Ropes move the wrist of a remote-handling arm. This gear takes the turning effort between a rope drum and the wrist's gear train, in either direction.

Distances are measured along its axis from the wrist's middle plane.
- It turns on a fixed, hardened 8 mm pin.
- Room: another drum ends at 6.0 mm, and the housing wall begins at 24.0 mm.
- The rope drum sits on it from 6.3 to 17.5 mm and must turn with it. The drum's bore is cut to suit, up to 30 mm across.
- It meshes with a 27-tooth spur gear, module 1.5, 20° pressure angle, from 17.8 to 23.8 mm. The centres are 30.75 mm apart.
- Rope pull: 381 N at 28 mm radius.
- Grease and gamma radiation.
- Quantity: 240 a year.

The centre distance and module settle 14 teeth: 1.5 × (27 + 14) / 2 = 30.75 mm. The rope gives 381 N × 28 mm = 10.7 N·m, or 1.02 kN at the 10.5 mm pitch radius. Over 6 mm of shared face and with a form factor near 0.28, the tooth root sees about 400 MPa. Mild steel would yield, so the gear is 16MnCr5, hobbed and case-hardened.

The drum is driven by a hexagon 13 mm across flats, milled on a 14.8 mm hub. It needs no key, for which the 2.5 mm wall over the bore leaves little depth. The hub also stays below the 17.25 mm root diameter, so the hob can run out over it.

Gear and hub are one piece, 17.6 mm long, which leaves 0.2 mm at either end. The 8.05 mm bore runs directly on the greased pin.

CAD program (FreeCAD, mm):

```python
"""Drum pinion."""

from math import acos, cos, degrees, pi, radians, sin, tan

import FreeCAD as App
import Part
from FreeCAD import Vector

WRIST_GEAR_Z = (12, 17.5)
WRIST_HEX = 13
SPUR_MODULE = 1.5
PINION_TEETH = 14
WRIST_WALL = 24
GRIP_DRUM_X = 6


def polar(r, angle, z):
    return Vector(r * cos(radians(angle)), r * sin(radians(angle)), z)


def flats(size, diameter, z):
    """Round hub with a hexagon milled on it."""
    r = diameter / 2
    half = degrees(acos(size / diameter))  # half the angle that a flat spans
    edges = []
    for k in range(6):
        middle = 60 * k + 30
        a, b = polar(r, middle - half, z[0]), polar(r, middle + half, z[0])
        edges.append(Part.LineSegment(a, b).toShape())
        edges.append(Part.Arc(b, polar(r, middle + 30, z[0]), polar(r, middle + 60 - half, z[0])).toShape())
    return Part.Face(Part.Wire(edges)).extrude(Vector(0, 0, z[1] - z[0]))


def spur_teeth(count, z):
    """Involute teeth with 0.1 of backlash each, the first one on +x."""
    pitch_r, pressure = SPUR_MODULE * count / 2, radians(20)
    base, root, tip = pitch_r * cos(pressure), pitch_r - 1.25 * SPUR_MODULE, pitch_r + SPUR_MODULE

    def flank(r, side, k):
        roll = acos(min(base / r, 1))
        return polar(r, 360 * k / count + side * degrees(pi / 2 / count - 0.05 / pitch_r + tan(pressure) - pressure - tan(roll) + roll), z[0])

    edges = []
    for k in range(count):
        edges += [
            Part.LineSegment(flank(root, -1, k), flank(base, -1, k)).toShape(),
            Part.Arc(*[flank(r, -1, k) for r in (base, pitch_r, tip)]).toShape(),
            Part.Arc(flank(tip, -1, k), polar(tip, 360 * k / count, z[0]), flank(tip, 1, k)).toShape(),
            Part.Arc(*[flank(r, 1, k) for r in (tip, pitch_r, base)]).toShape(),
            Part.LineSegment(flank(base, 1, k), flank(root, 1, k)).toShape(),
            Part.Arc(flank(root, 1, k), polar(root, 360 * (k + 0.5) / count, z[0]), flank(root, -1, k + 1)).toShape(),
        ]
    return Part.Face(Part.Wire(edges)).extrude(Vector(0, 0, z[1] - z[0]))


count = PINION_TEETH
start = GRIP_DRUM_X + 0.2
end = WRIST_WALL - 0.2

hub = flats(WRIST_HEX, 14.8, (start, WRIST_GEAR_Z[1]))
teeth = spur_teeth(count, (WRIST_GEAR_Z[1], end))
bore = Part.makeCylinder(8.05 / 2, end - start + 2, Vector(0, 0, start - 1))

result = hub.fuse(teeth).cut(bore)
Part.show(result)
```
